A robot arm stands on a welded box on its track carriage, and this is one of the box's walls. It fits between the carriage plate below and a top plate 265.9 mm higher, and between two other walls whose inner faces are 588.2 mm apart. Its outer face is 310 mm from the column's axis. The arm is bolted to the top plate outside the box: two bolts stand 365 mm from the axis on this side, 290 mm either way from the middle. The arm's tipping moment of 25 kN m pulls both of them at once with up to 10.5 kN each, many times an hour. We build 80 of these walls a year.

The bolts pull outside the wall, so the wall is bent as well as stretched, and that sets its thickness. With 15.88 mm plate the bolts are 63 mm from the wall's middle. Two of them give 2 × 10.5 × 0.063 = 1.3 kN m. If this wall takes all of it, the stress at the top seam is about 53 MPa. An 8 mm wall would see about 200 MPa, too much for a weld that is loaded every cycle.

The outline is a plain rectangle of 588.2 × 265.9 mm, laser-cut from S235, which welds readily to the plates around it. It has no openings, so its whole width carries load.

The part in build123d (millimetres):

```python
"""Riser side, drawn lying flat: x runs along the wall, y up and z out of the box, from the middle of its inner face."""

from collections import namedtuple
from build123d import *

BASE_HEIGHT = 1060
HEAVY_PLATE_MILLED = 28
TRACK_LENGTH = 5200
STAND_TOP = 489
PAD, SLEEPER = (140, 220, 12.7), (1084, 115, 25.4)
JACK_NUT = 15
STUD_PLAY = 8  # gap under the levelling nuts of the track, so that it can also be let down
Tube = namedtuple("Tube", "width height wall length")
BEAM = Tube(120, 100, 8, TRACK_LENGTH)
SEAT = Tube(130, 30, 0, 1256)
SEAT_STOCK = 5
GROUT_T = 3
BED_Z = STAND_TOP + PAD[2] + STUD_PLAY + JACK_NUT + SLEEPER[2]
RAIL_Z = BED_Z + BEAM.height + GROUT_T + SEAT.height - SEAT_STOCK
BLOCK = (86, 140, 60)
CARRIAGE_Z, CARRIAGE, RISER_HALF, RISER_T, RISER_TOP_T = RAIL_Z + BLOCK[2], (870, 690, HEAVY_PLATE_MILLED), 310, 15.88, HEAVY_PLATE_MILLED
RISER_FOOT = CARRIAGE_Z + CARRIAGE[2]
RISER_HEIGHT = BASE_HEIGHT - RISER_TOP_T - RISER_FOOT


def plate(sketch, thickness):
    with BuildPart() as part:
        extrude(sketch, amount=thickness, dir=(0, 0, 1))
    return part.part


width = 2 * RISER_HALF - 2 * RISER_T
depth = RISER_HEIGHT
thickness = RISER_T
radius = 1
windows = ()

with BuildSketch() as face:
    RectangleRounded(width, depth, radius)
    for x, y, d in windows:
        with Locations((x, y)):
            Circle(d / 2, mode=Mode.SUBTRACT)

result = plate(face.sketch, thickness)
```
